Closing the top of a pluggable optical transceiver, this part clamps the circuit board, traps the release slider and takes heat from a pad. With x from the module's front, y from the centreline and z from the nose's underside, the shell's edge lies at z 8.45 from x 6.2 to 20.7 and at z 6.75 from there to x 64.4, with M1.6 threads at x 11.2, y ±7.2 and x 62.4, y ±7.5. The board is 1.0 thick with its top at z 7.75; a 7 x 10 x 1.5 heat pad lies on it at x 56; the slider's bridge rests at x 6.3 with 2.3 N and goes in 0.3 too far back; the cage allows z 10 behind x 19.8, and its flaps load this half with 45 N at x 38.4. The board starts at x 39.5; it is 13.8 wide from x 44 to 60.5 and 11.6 on either side of that under this part. Two pegs of the shell, 1.4 across, at x 46.5, y ±6.5, locate board and cover. The port's receptacle, centred on z 6, is 11 x 8 up to x 13, with a flange 12.6 x 8 from there to x 14 that a pull on the cable presses forward on both halves with 50 N; a soft gasket, 12.6 x 8.6, follows to x 16. The slider's arms, 0.4 thick, run 2 forward along the sides. The yearly need is 100,000.

The cover has to be stiff, conductive and stepped, with pockets on its inner side, so it is a zinc die casting plated with nickel over copper. Its screw seats are cored, which saves drilling.

The ceiling over the board stands 1.15 above it and squeezes the 1.5 pad by 23%. That leaves 0.95 of wall under the 0.15 deep label recess.

A rebate 1.1 deep takes the board. Four crush ribs, 0.1 x 0.3 at the tip, reach 0.03 into its nominal thickness. They give on a thick board before the cover bows.

The front face at x 6.3 is the slider's rest. Below it a chamfer 0.4 long catches the bridge at its 0.3 offset and pushes it forward as the cover comes down.

Side tracks continue those of the shell, and a shoulder at x 38.4 takes this half's share of the flap load. Screw heads sit 0.3 below the surface.

CAD program (FreeCAD, mm):

```python
"""Cover."""

import FreeCAD as App
import Part
from FreeCAD import Vector
import math

LENGTH, WIDTH, HEIGHT = 72.2, 18.35, 8.5
HALF = WIDTH / 2
NOSE_LENGTH, NOSE_HEIGHT, NOSE_SLOPE = 18.8, 11.4, 0.6
SINK_Z = 1.5  # heat-sink face
LABEL_Z = SINK_Z + HEIGHT
MID_Z = SINK_Z + HEIGHT / 2
STOP_X = LENGTH - 4.2  # meets the cage's stop tab
SHOULDER_X = STOP_X - 29.6  # the cage's flaps bear here
SHOULDER_Y = 8.85  # its top lies 0.25 or more under the lifted flap, and slopes out to the side
REAR_X = 64.4
TONGUE_X, TONGUE_HALF, TONGUE_T = 69.6, 6.7, 0.65
EDGE_R, CORNER_R = 0.3, 1.5
WALL, ROOM_HALF, TRACK_GAP, DRAFT = 0.9, 5.4, 0.15, 2
PLAY, SNUG, FLOAT = 0.1, 0.05, 0.15
RECESS_X, RECESS_SIZE, RECESS_DEPTH = 39.4, (30.2, 16.8), 0.15
CARD_X, CARD_HALF, BOARD_T = STOP_X + 2.5, 8.2, 1.0
BOARD_Z = LABEL_Z - 2.25
SEAM_Z = BOARD_Z - BOARD_T
BOARD_X, WIDE_X, BOARD_HALF, NECK_X, NECK_HALF = 39.5, 44, 6.9, 60.5, 5.8
PEG_D, PEG_X, PEG_Y = 1.4, 46.5, 6.5
PEGS = [(PEG_X, s * PEG_Y) for s in (1, -1)]
CRUSH_X, CRUSH_Y, CRUSH_RIB, CRUSH = (48.6, 59.9), 6.5, (0.1, 0.3), 0.03  # the cover's ribs: they give on a thick board before the cover bows
CLEARANCE_D = 1.8
HEAD_SUNK = 0.3
HEAD_RIM = 0.2
NOSE_SCREW = (11.2, 7.2, 3.0, 6)
REAR_SCREW = (62.4, 7.5, 2.4, 5.5)
SCREWS = [(*NOSE_SCREW, NOSE_HEIGHT), (*REAR_SCREW, LABEL_Z)]
SHEET = 0.4
STROKE = 2
ENTRY = 0.3  # the slider is lowered in this far behind its place
ARM_Y = 8.95  # middle of the strip
ARM_LOW, ARM_HIGH, ARM_STEP_X = MID_Z - 3, MID_Z + 3, 21
BRIDGE_LENGTH = 6.3
DIP = 0.9
DIP_X = (31, 35.5)
RAMP_HALF = 1.3
ARM_END = 41
WING_X, WING = (36, 37.8), 0.5  # wings run in grooves of shell and cover, and hold the arm in
LUG_HIGH = 8.3
TRACK_Y = ARM_Y - SHEET / 2 - PLAY
DIP_Y, GROOVE_X = TRACK_Y - DIP + SNUG, WING_X[0] - STROKE - PLAY  # the track under the dip; the front end of the wings' grooves
NOSE_SEAM_Z = LUG_HIGH + FLOAT
PORT_Z = 6
CATCH_X = 2.6
SOCKET = (11, 8)
FLANGE_X, FLANGE_T, FLANGE_WIDTH = 13, 1, 12.6
GASKET = (12.6, 8.6)
GASKET_T = 2
GASKET_SQUEEZE = 0.8
GASKET_X = FLANGE_X + FLANGE_T
MT_LENGTH = 8
KEEPER_T = 0.6
FERRULE_X = CATCH_X + 8.3
BULKHEAD_X = FERRULE_X + MT_LENGTH + KEEPER_T
STEP_X, ROOM_X = BULKHEAD_X + 1.2, BULKHEAD_X + 3.4
COVER_X = BRIDGE_LENGTH
PAD_GAP = 1.15


def block(x0, x1, y0, y1, z0, z1):
    corner = Vector(min(x0, x1), min(y0, y1), min(z0, z1))
    return Part.makeBox(abs(x1 - x0), abs(y1 - y0), abs(z1 - z0), corner)


def prism(points, direction):
    """A closed outline, extruded."""
    return Part.Face(Part.makePolygon(points + points[:1])).extrude(direction)


def fillet_along(shape, axis, r):
    """Rounds the straight edges that run along an axis."""
    edges = [e for e in shape.Edges if abs(e.tangentAt(e.FirstParameter).dot(axis)) > 0.999]
    return shape.makeFillet(r, edges)


def bar(x0, x1, size, r, z):
    """A centred section, width by height, along x."""
    width, height = size
    box = Part.makeBox(x1 - x0, width, height, Vector(x0, -width / 2, z - height / 2))
    return fillet_along(box, Vector(1, 0, 0), r)


def plate(x, z, length, width, height, r):
    """A plate with rounded corners, centred on x, that stands on z."""
    box = Part.makeBox(length, width, height, Vector(x - length / 2, -width / 2, z))
    return fillet_along(box, Vector(0, 0, 1), r)


def rounded_wire(x0, x1, half, r, z):
    """A rectangle with rounded corners."""
    centres = [(x1 - r, half - r), (x0 + r, half - r), (x0 + r, r - half), (x1 - r, r - half)]
    arcs = [Part.makeCircle(r, Vector(x, y, z), Vector(0, 0, 1), 90 * i, 90 * i + 90)
            for i, (x, y) in enumerate(centres)]
    edges = []
    for arc, following in zip(arcs, arcs[1:] + arcs[:1]):
        start, end = arc.valueAt(arc.LastParameter), following.valueAt(following.FirstParameter)
        edges += [arc, Part.makeLine(start, end)]
    return Part.Wire(edges)


def pocket(x0, x1, half, floor):
    """A cored pocket, sized at its floor, that opens with draft downward."""
    r, flare = EDGE_R + 0.1, NOSE_HEIGHT * math.tan(math.radians(DRAFT))
    top = rounded_wire(x0, x1, half, r, floor)
    mouth = rounded_wire(x0 - flare, x1 + flare, half + flare, r + flare, floor - NOSE_HEIGHT)
    core = Part.makeLoft([mouth, top], True)
    ceiling = max(core.Faces, key=lambda f: f.CenterOfMass.z)
    return core.makeFillet(EDGE_R, ceiling.Edges)


def across(points, half):
    """A side view (x, z), carried across the width."""
    return prism([Vector(x, -half, z) for x, z in points], Vector(0, 2 * half, 0))


def housing():
    """The outside of both castings, with the tracks for the slider's arms."""
    body = bar(0, NOSE_LENGTH + NOSE_SLOPE, (WIDTH, NOSE_HEIGHT), EDGE_R, NOSE_HEIGHT / 2)
    body = body.common(across([(0, 0), (NOSE_LENGTH - NOSE_SLOPE, 0), (NOSE_LENGTH, SINK_Z), (NOSE_LENGTH + NOSE_SLOPE, LABEL_Z),
                               (NOSE_LENGTH, NOSE_HEIGHT), (0, NOSE_HEIGHT)], WIDTH))
    body = body.fuse(bar(0, LENGTH, (WIDTH, HEIGHT), EDGE_R, MID_Z)).removeSplitter()
    low, high, tip, slot = ARM_LOW - FLOAT, ARM_HIGH + FLOAT, ARM_END + ENTRY + SNUG, RAMP_HALF + 2 * PLAY
    lip, deep = DIP_Y + SHEET + 2 * SNUG, ARM_HIGH - MID_Z + WING + PLAY
    for s in (1, -1):
        for x0, x1, y, z0, z1 in [(0, COVER_X, TRACK_Y, low, NOSE_HEIGHT),
                                  (0, SHOULDER_X, TRACK_Y, low, NOSE_SEAM_Z),
                                  (ARM_STEP_X - STROKE - PLAY, SHOULDER_X, TRACK_Y, low, high),
                                  (DIP_X[0] - STROKE, SHOULDER_X, DIP_Y, low, high),
                                  (SHOULDER_X, tip, DIP_Y, MID_Z - slot, MID_Z + slot)]:
            body = body.cut(block(x0, x1, s * y, s * WIDTH, z0, z1))
        # Grooves for the arms' wings, flared at the mouth
        half = [(DIP_Y, deep), (lip, deep), (lip + PLAY, high - MID_Z)]
        groove = prism([Vector(GROOVE_X, s * y, MID_Z - z) for y, z in half]
                       + [Vector(GROOVE_X, s * y, MID_Z + z) for y, z in half[::-1]],
                       Vector(SHOULDER_X - GROOVE_X, 0, 0))
        # A lifted flap slides off over the shoulder's slope
        slope = prism([Vector(SHOULDER_X, s * SHOULDER_Y, low), Vector(tip, s * HALF, low), Vector(SHOULDER_X, s * HALF, low)],
                      Vector(0, 0, high - low))
        body = body.cut(groove).cut(slope)
    return body


# The chamfer under its front face pushes the slider's bridge forward into place
cover = housing().common(
    across([(COVER_X, NOSE_HEIGHT), (COVER_X, NOSE_SEAM_Z + 2 * ENTRY), (COVER_X + ENTRY + PLAY, NOSE_SEAM_Z), (STEP_X + PLAY, NOSE_SEAM_Z),
            (STEP_X + PLAY, SEAM_Z), (REAR_X, SEAM_Z), (REAR_X, NOSE_HEIGHT)], WIDTH)
)
cover = cover.common(plate(0, 0, 2 * REAR_X, WIDTH, NOSE_HEIGHT, CORNER_R))
# Tongue over the contacts
cover = cover.fuse(plate(REAR_X, LABEL_Z - TONGUE_T, 2 * (TONGUE_X - REAR_X), 2 * TONGUE_HALF, TONGUE_T, 0.6))
cover = cover.cut(plate(RECESS_X, LABEL_Z - RECESS_DEPTH, *RECESS_SIZE, RECESS_DEPTH, 1))  # recess for the label

# Rebate for the board, with crush ribs that clamp it on the shell's ledges
board_half = [(BOARD_X, NECK_HALF), (WIDE_X, NECK_HALF), (WIDE_X, BOARD_HALF), (NECK_X, BOARD_HALF), (NECK_X, NECK_HALF),
              (REAR_X + PLAY, NECK_HALF), (REAR_X + PLAY, CARD_HALF), (CARD_X, CARD_HALF)]
board = prism([Vector(x, -y, SEAM_Z) for x, y in board_half] + [Vector(x, y, SEAM_Z) for x, y in board_half[::-1]],
              Vector(0, 0, BOARD_T + PLAY))
board = fillet_along(board, Vector(0, 0, 1), 0.5)
underside = min(board.Faces, key=lambda f: f.CenterOfMass.z)
rebate = underside.makeOffset2D(FLOAT).extrude(Vector(0, 0, BOARD_T + PLAY))
cover = cover.cut(rebate)
for x, y in PEGS:
    cover = cover.cut(Part.makeCylinder(PEG_D / 2 + PLAY, BOARD_T + PLAY, Vector(x, y, SEAM_Z)))
cover = cover.removeSplitter()
rib_flare = (CRUSH + PLAY) * math.tan(math.radians(30))
rib_wires = []
for length, width, z in [(*CRUSH_RIB, BOARD_Z - CRUSH),
                         (CRUSH_RIB[0] + 2 * rib_flare, CRUSH_RIB[1] + 2 * rib_flare, BOARD_Z + PLAY)]:
    rib_wires.append(Part.makePlane(length, width, Vector(-length / 2, -width / 2, z)).OuterWire)
rib = Part.makeLoft(rib_wires, True)
for x in CRUSH_X:
    for s in (1, -1):
        cover = cover.fuse(rib.translated(Vector(x, s * CRUSH_Y, 0)))

# The inside from front to rear
for x0, x1, half, z in [(0, GASKET_X - 0.2, SOCKET[0] / 2 + SNUG, PORT_Z + SOCKET[1] / 2 + PLAY),  # receptacle
                        (FLANGE_X, GASKET_X + FLOAT, FLANGE_WIDTH / 2 + 0.4, PORT_Z + SOCKET[1] / 2 + EDGE_R),  # its flange
                        (FLANGE_X + 0.2, GASKET_X + GASKET_T + 0.2, GASKET[0] / 2 + 0.2, PORT_Z + GASKET[1] / 2 - GASKET_SQUEEZE),  # gasket
                        (ROOM_X, REAR_X - WALL, ROOM_HALF, BOARD_Z + PAD_GAP),  # the board's parts and the thermal pad
                        (NECK_X + 1, REAR_X - WALL, NECK_HALF, BOARD_Z + PAD_GAP),  # the coupling capacitors
                        (NECK_X + 0.5, REAR_X + 1, NECK_HALF - 0.15, BOARD_Z + PLAY + TRACK_GAP)]:  # over the board's tracks
    cover = cover.cut(pocket(x0, x1, half, z))

# Sunk seats for the screws' heads
for x, y, head, _, face in SCREWS:
    seat_z = face - HEAD_SUNK - HEAD_RIM + 0.15
    seat_r = head / 2 + 0.15
    for s in (1, -1):
        seat = Vector(x, s * y, seat_z)
        cover = cover.cut(Part.makeCylinder(seat_r, 1, seat))
        cover = cover.cut(Part.makeCone(seat_r, 0, seat_r, seat, Vector(0, 0, -1)))
        cover = cover.cut(Part.makeCylinder(CLEARANCE_D / 2, NOSE_HEIGHT, Vector(x, s * y, 0)))

result = cover.removeSplitter()
Part.show(result)
```
